- Holds a motor's encoder board over the shaft's end, and keeps the rear bearing's spring compressed.
- Datum: end face of the bearing boss, z rearward.
- Boss: bore 24; three M3 threads on a 39 circle at 90, 210 and 330 degrees.
- Wave spring in that bore, 23.7 x 19.5: its rear side belongs at z -1.6, where it presses with 40 N.
- Board: underside at z 5.4, three screw holes on the 39 circle at 30, 150 and 270 degrees. The sensor sits at its centre and reads a magnet 10 mm across with its holder.
- A circlip, 18.1 over its lugs, turns with the shaft inside the spring, up to z -2. The shaft, 12 across, ends at z -0.2.
- A plug, 3.6 x 7, stands at radius 19.4, 60 degrees, and must come out with the carrier in place.
- Room: 51 wide. Up to about 100 C; 5,000 a year.

Two heights matter here, the spring's and the board's. One moulding in PBT-GF30 sets both from the same face; it is non-magnetic, so it doesn't disturb the sensor.

- The plate is 45 across and 2 thick, with 3.4 mm holes for the M3 screws.
- A spigot of 23.8 enters the bearing bore by 1.6 and centres the carrier. Its end is the ring that presses on the spring.
- The central opening of 20 lets the shaft's end and the magnet's holder turn freely, and gives the sensor sight of the magnet.
- Three posts, 5 across and 3.4 high, bring the board to z 5.4. Their 1.8 mm holes take self-tapping screws, so no inserts are needed.
- A notch 10 wide opens from radius 17.1 to the rim, round the plug. It passes 2.6 mm from the nearest post.
- One degree of draft on spigot, posts and opening frees the part from the mould.

CAD program (OpenSCAD, mm):

```openscad
// Encoder carrier. Caps the rear bearing's seat, presses the wave spring with its spigot, and carries the board on three posts. Its notch leaves the brake's plug free.

$fn = 96;
eps = 0.01;

REAR_BEARING = [12, 24, 6];  // 6901
REAR_BEARING_Z = 92;
WAVE_H = 1.4;
REAR_SEAT_END_Z = REAR_BEARING_Z + REAR_BEARING[2];
BOSS_Z = 101;
BRAKE_LEAD_R = 19.4;
BRAKE_LEAD_ANGLE = 60;
BRAKE_WINDOW = [4.6, 10];
WINDOW_R = 2.1;
CARRIER_D = 45;
CARRIER_T = 2;
CARRIER_BORE = 20;
CARRIER_PCD = 39;
CARRIER_HOLE = 3.4;
POST_D = 5;
POST_HOLE = 1.8;
BOARD_Z = 106.4;
TAPER = 1;

function polar(radius, angle) = [radius * cos(angle), radius * sin(angle)];

CARRIER_SCREWS = [for (a = [90, 210, 330]) polar(CARRIER_PCD / 2, a)];
BOARD_SCREWS = [for (a = [30, 150, 270]) polar(CARRIER_PCD / 2, a)];
SPIGOT_H = BOSS_Z - REAR_SEAT_END_Z - WAVE_H;

module brake_socket_way(further = 0) {
    rotate(BRAKE_LEAD_ANGLE)
        translate([BRAKE_LEAD_R + further / 2, 0])
            offset(r = WINDOW_R) offset(delta = -WINDOW_R)
                square([BRAKE_WINDOW[0] + further, BRAKE_WINDOW[1]], center = true);
}

// Radius r at z = 0, narrowing upwards; starts eps below to overlap its neighbour
module tapered(r, h) {
    translate([0, 0, -eps])
        cylinder(h = h + eps, r1 = r + eps * tan(TAPER), r2 = r - h * tan(TAPER));
}

module hole(d) {
    translate([0, 0, -SPIGOT_H - 1])
        cylinder(h = BOARD_Z - BOSS_Z + SPIGOT_H + 2, d = d);
}

difference() {
    union() {
        linear_extrude(CARRIER_T)
            difference() {
                circle(d = CARRIER_D);
                brake_socket_way(CARRIER_D / 2);
            }
        mirror([0, 0, 1])
            tapered(REAR_BEARING[1] / 2 - 0.1, SPIGOT_H);
        for (p = BOARD_SCREWS)
            translate([p[0], p[1], CARRIER_T])
                tapered(POST_D / 2, BOARD_Z - BOSS_Z - CARRIER_T);
    }
    translate([0, 0, CARRIER_T])
        mirror([0, 0, 1])
            tapered(CARRIER_BORE / 2, 2 * CARRIER_T);
    for (p = CARRIER_SCREWS)
        translate(p) hole(CARRIER_HOLE);
    for (p = BOARD_SCREWS)
        translate(p) hole(POST_HOLE);
}
```
